The piece wanted here couples a mower's blade disc to its motor shaft. Put z = 0 at the face where the disc seats, with z up toward the motor.

The shaft is 8 mm in diameter with a flat 3.2 mm from its axis, from z = 0.5 to 13, where a collar 12 mm across stops the coupling. Below, the shaft goes on as an M6 thread; its nut and 12 mm washer draw the coupling up against the collar.

The disc has a shallow recess of 36.4 mm that centres it, and three M4 screws on a radius of 12.5 mm, 120 degrees apart, which enter 5 mm deep from below. Fixed cooling fins begin at z = 9.5, from a radius of 16 mm outward.

Peak torque is 0.45 N m at 3,000 rpm, with jolts when a blade meets a stone. Wet grass sap all season. Annual need: 120,000.

A bore with a flat is slow to machine but simple to press. So the flange is sintered in stainless steel round a flatted core rod, and only its three threads are cut afterwards. Stainless withstands the sap.

The hub is 15 mm across and 13 long, exactly from the disc's seat to the shaft's collar, so the nut clamps it end to end. The bore leaves 0.03 mm all round. Over 12.5 mm of flat, 4.8 mm wide, the peak torque presses with 3 x 450 / (12.5 x 2.4²) = 19 MPa at the edge, which leaves room for jolts.

The plate is 36 mm across and fits the disc's recess with 0.2 mm a side, close enough to centre it. It is 6 mm thick, which holds the full 5 mm of screw and stays 3.5 mm under the fins.

The part in build123d (millimetres):

```python
"""Disc flange."""

import math
from build123d import *

CUT = Mode.SUBTRACT
FLANGE_SCREW_R = 12.5


def tan(degrees):
    return math.tan(math.radians(degrees))


def polar(radius, angles):
    return [(radius * math.cos(math.radians(a)), radius * math.sin(math.radians(a))) for a in angles]


def thirds(first=0):
    return [first + 120 * k for k in range(3)]


def rect(width, length, radius=0, x=0, y=0):
    return [(x + i * width / 2, y + j * length / 2, radius) for i, j in ((1, -1), (1, 1), (-1, 1), (-1, -1))]


def sketch(points, z=0, on=Plane.XY):
    """A closed outline of lines and corner arcs, z above a plane."""
    at, corners = [Vector(p[0], p[1], z) for p in points], []
    for k, p in enumerate(points):
        u, v = (at[k - 1] - at[k]).normalized(), (at[(k + 1) % len(at)] - at[k]).normalized()
        half, radius = math.radians(u.get_angle(v)) / 2, p[2] if len(p) > 2 else 0
        reach = radius / math.tan(half)
        corners.append((at[k] + u * reach, at[k] + (u + v).normalized() * (radius / math.sin(half) - radius), at[k] + v * reach) if radius else (at[k],))
    edges = []
    for corner, following in zip(corners, corners[1:] + corners[:1]):
        edges += [Edge.make_three_point_arc(*corner)] if len(corner) > 1 else []
        edges += [Edge.make_line(corner[-1], following[0])] if (corner[-1] - following[0]).length > 1e-6 else []
    return on * Face(Wire(edges))


def pins(places, z0, z1, d, draft=0.0, on=Plane.XY):
    """Bosses or holes from z0 to z1, d across at z1 and widening toward z0."""
    length, way = abs(z1 - z0), math.copysign(1, z1 - z0)
    planes = [Plane((p[0], p[1], z0), x_dir=(1, 0, 0), z_dir=(0, 0, way)) for p in places]
    return [on * (Solid.make_cone(d / 2 + length * tan(draft), d / 2, length, p) if draft else Solid.make_cylinder(d / 2, length, p)) for p in planes]


ORIGIN = [(0, 0)]
SHAFT_FLAT = 3.2
FLANGE = (36, 6)
FLANGE_HUB = (15, 13)
FLANGE_HOLES = polar(FLANGE_SCREW_R, thirds(60))


def shaft_section(play):
    return (Face(Wire.make_circle(4 + play)) - sketch(rect(4, 10, 0, SHAFT_FLAT + play + 2))).face()


with BuildPart() as flange:
    add([pins(ORIGIN, 0, height, d)[0] for d, height in (FLANGE, FLANGE_HUB)])
    extrude(shaft_section(0.03), FLANGE_HUB[1], dir=(0, 0, 1), mode=CUT)
    add(pins(FLANGE_HOLES, 0, FLANGE[1], 4), mode=CUT)

result = flange.part
```
